In a drone's camera mount, thin leads enter the hollow shafts of two motors through 2 mm plates. The plates' edges would cut them, as the leads twist with each movement. This part lines the hole.

- Hole: 13 mm, through 2 mm of laminate in one place and 2 mm of aluminium in the other.
- Behind the plate, with no gap, lies the next part; nothing may stand out there.
- The shaft's bore is 10 mm and must stay fully open, since plugs 7 x 2.9 mm are passed through it.
- Up to nine leads of 1.2 mm, coming in from the side and bending into the hole.
- On the open side, screw heads leave a free circle of 17 mm about the hole.
- No load beyond the leads' rubbing. Two in each aircraft, 240 a year.

The hole is 13 mm and the shaft 10 mm, so there are 1.5 mm all round for a liner. I use 1.4 mm: 12.8 mm outside, which leaves 0.1 mm for adhesive, and a bore of 10 mm, the same as the shaft's.

The body is 1.7 mm long. At 2 mm it would be flush with the plate's far face, where the next part lies, and leave nothing for tolerance: sintering holds about 0.2 mm, so a bush could stand out by as much and keep the next part off the plate. At 1.7 mm the longest bush, 1.9 mm, still ends 0.1 mm inside. On the open side a flange 15.8 mm across and 1 mm thick sets the depth and covers the hole's edge. It stays inside the 17 mm that the screw heads leave.

The leads bend over the flange's inner edge, so that is rounded to 0.8 mm, most of the flange's thickness.

PA12 doesn't conduct, but as sintered it is grainy and would wear the insulation of leads that rub on it with each movement. So the bushes are vapour-smoothed before they are fitted. They are sintered from powder; at 240 a year they fill gaps between larger pieces in the same build.

CAD program (OpenSCAD, mm):

```openscad
// Cable bush. Lines a cable hole in a 2 mm plate, which lies from z = 0 down. Of sintered PA12, vapour-smoothed for the leads that rub on it.

$fn = 96;

PLATE = 2;
GM_BORE = 10;
SHAFT_WAY = 13;
BUSH_SHORT = 0.3;  // the body ends inside the plate, by more than sintering varies

inner = GM_BORE / 2;
outer = SHAFT_WAY / 2 - 0.1;
end = BUSH_SHORT - PLATE;
lip = 1;        // thickness of the flange
flange = 1.5;   // its overhang around the body
rounding = 0.8; // at the mouth of the bore

rotate_extrude()
    polygon([
        for (i = [0 : 16])
            let (a = 180 - 90 * i / 16)
            [inner + rounding + rounding * cos(a), lip - rounding + rounding * sin(a)],
        [outer + flange, lip],
        [outer + flange, 0],
        [outer, 0],
        [outer, end],
        [inner, end]
    ]);
```
